At the front of a telescopic robot arm, three rods carry a plate on which the whole hand is built. Seen from the arm's axis, the 8 mm rods arrive from behind at a radius of 31 mm, at 0°, 120° and 240°, each with a long M5 end that goes on forward. Finger posts, 12.7 mm wide, stand in front at 60°, 180° and 300°, with M3 threads at 46 and 54 mm. Each presses back with 167 N and tips outward with 2 N m. A 22 mm motor with its lead sits in the centre. Behind, at 200°, two M4 screws come in at a radius of 47 mm, 6 mm to each side. In front, at 150°, a camera takes two M3 screws at 62 mm, 9 mm to each side. Five a year, used indoors.

The finger feet decide the strength. Where an ear leaves the plate's 38 mm radius, the moment is 2 N m + 167 N × 12 mm = 4 N m. An ear 12.7 mm wide in 6.35 mm plate has a modulus of 85 mm³, so the stress is 47 MPa. 6061-T6 carries that easily.

One laser-cut outline joins three finger ears, a camera ear and an ear for the M4 screws to a round body, so no brackets are needed. A 40 mm hole clears the motor by 9 mm all round for its lead and still leaves 7 mm of metal between itself and the rods.

Each rod stands in a reamed 8 mm seat, 4 mm deep, and its thread goes on through a 5.2 mm hole. The seat takes side load off the thread, and the shoulder sets the depth. All three seats are made in one set-up, so that the rods stay parallel and slide freely.

The model, in CadQuery:

```python
"""Wrist plate."""

from math import acos, atan2, cos, dist, radians, sin
import cadquery as cq

T6 = 6.35
T13 = 12.7
CLEAR = {2.5: 2.9, 3: 3.4, 4: 4.5, 5: 5.5, 6: 6.6}
LEAD_IN = 0.4
SPINDLE_MOTOR = (22, 52)
TUBE_ANGLES, ROD_ANGLES = (60, 180, 300), (0, 120, 240)  # the finger posts stand at TUBE_ANGLES
ROD_D = 8
ROD_R = 31
ROD_PILOT = 4
SLEEVE_D = 14
ROOT = (52, 257)
FINGER_W = T13
HOUSING_ANGLE = 200
HOUSING_R = 56
HOUSING_MID = 9
CAMERA_ANGLE = 150
CAMERA_R = 65


def polar(radius, angle):
    return radius * cos(radians(angle)), radius * sin(radians(angle))


def turned(points, angle):
    c, s = polar(1, angle)
    return [(x * c - y * s, x * s + y * c) for x, y in points]


FOOT_HOLES = [(ROOT[0] - 6, 0), (ROOT[0] + 2, 0)]
OUTRIGGERS = [(HOUSING_R - HOUSING_MID, y) for y in (-6, 6)]
CAMERA_HOLES = [(CAMERA_R - 3, -9), (CAMERA_R - 3, 9)]


def tangent(a, b):
    """The straight run from one circle (x, y, r) to the next; it leaves a positive radius on its left."""
    angle = atan2(b[1] - a[1], b[0] - a[0]) - acos((a[2] - b[2]) / dist(a[:2], b[:2]))
    return [(x + r * cos(angle), y + r * sin(angle)) for x, y, r in (a, b)]


def outline(*circles):
    """A plate bounded by straight runs and arcs along circles (x, y, r), counter-clockwise."""
    runs = [tangent(a, b) for a, b in zip(circles, circles[1:] + circles[:1])]
    plan = cq.Workplane("XY").moveTo(*runs[0][0])
    for run, after in zip(runs, runs[1:] + runs[:1]):
        plan = plan.lineTo(*run[1]).tangentArcPoint(after[0], relative=False)
    return plan.close().extrude(T6)


RODS = [polar(ROD_R, a) for a in ROD_ANGLES]
feet = [point for angle in TUBE_ANGLES for point in turned(FOOT_HOLES, angle)]
housing_ears = turned(OUTRIGGERS, HOUSING_ANGLE)
camera_ears = turned(CAMERA_HOLES, CAMERA_ANGLE)

fingers = (
    cq.Workplane("XY")
    .polarArray(FOOT_HOLES[1][0] - 15, TUBE_ANGLES[0], 360, len(TUBE_ANGLES))
    .slot2D(2 * 15 + FINGER_W, FINGER_W)
    .extrude(T6)
)
piece = (
    cq.Workplane("XY")
    .circle(ROD_R + SLEEVE_D / 2)
    .extrude(T6)
    .union(fingers)
    .union(outline((0, 0, 20), *[(x, y, 5) for x, y in camera_ears]))
    .union(outline((0, 0, 20), *[(x, y, 5) for x, y in housing_ears]))
    .cut(cq.Workplane("XY").circle(SPINDLE_MOTOR[0] / 2 + 9).extrude(T6))
)

# a reamed fit with its lead-in, from below
seat = (
    cq.Workplane("XZ")
    .polyline([
        (0, 0),
        (ROD_D / 2 + LEAD_IN, 0),
        (ROD_D / 2, LEAD_IN),
        (ROD_D / 2, ROD_PILOT),
        (0, ROD_PILOT),
    ])
    .close()
    .revolve(360, (0, 0, 0), (0, 1, 0))
)
for x, y in RODS:
    piece = piece.cut(seat.translate((x, y, 0)))

for points, d in ((RODS, 5.2), (feet + camera_ears, CLEAR[3]), (housing_ears, 4)):
    piece = piece.cut(cq.Workplane("XY").pushPoints(points).circle(d / 2).extrude(T6))

result = piece
```
